This is the middle longitudinal member on each side of a robot's welded aluminium frame.

Datum: middle axle, y forward, z up from the floor. It runs at z = 210 between the corner posts, whose facing sides are at y = 312 and y = -415. Posts 20 mm square meet it from above and below at y = -60, and a cross tube of the same size from inside. From below, a 9 mm plate, 90 mm long and centred at y = 197.5, is welded to it at z = 200; it carries a wheel bogie's pivot. The member's axis lies 264 mm from the centre line, and the body's skin at 283 mm.

A kerb strike puts about 750 N sideways and 500 N upward on the member at that plate. Rain can reach it. We need 200 a year.

The neighbours are 20 mm square, so a 20 x 20 mm tube gives each a flush face to weld to. It leaves 9 mm to the skin. With 2 mm walls it can be TIG welded and stays light. It is 6061-T6, like the rest of the frame, sawn square to 727 mm.

The plate's middle is 114.5 mm from the front post in a clear span of 362 mm. With the ends held by their welds, the moment at the post is 53.5 mm times the force: 40 N m sideways and 27 N m upward. The section modulus is 787 mm³, so the two add up to about 85 MPa at a corner. Welded 6061 keeps roughly 110 MPa, so the margin is thin, and this joint should be load tested.

Welding closes both ends. One 3 mm hole at mid-length lets the hot air out. It falls at y = -51.5, where the posts and the cross tube cover the other three sides, so it must face the skin. Left open, it would let in rain that could stand 6.5 mm deep, for nothing drains it, so the hole is closed with polyurethane sealant once the frame is welded and cool, before the skin covers it.

The part in FreeCAD (millimetres):

```python
"""Side tube. Here it lies along x, centred on the origin; in the frame x points forward, and the underside with the hole faces the skin."""

import FreeCAD as App
import Part
from FreeCAD import Vector

TUBE = 20
TUBE_WALL = 2
FRONT_Y = 322
REAR_Y = -425
VENT = 3  # closed with sealant once the frame is welded and cool

LENGTH = FRONT_Y - REAR_Y - TUBE
BORE = TUBE - 2 * TUBE_WALL

outer = Part.makeBox(LENGTH, TUBE, TUBE, Vector(-LENGTH / 2, -TUBE / 2, -TUBE / 2))
inner = Part.makeBox(LENGTH, BORE, BORE, Vector(-LENGTH / 2, -BORE / 2, -BORE / 2))
vent = Part.makeCylinder(VENT / 2, TUBE, Vector(0, 0, -TUBE))

result = outer.cut(inner).cut(vent)
Part.show(result)
```
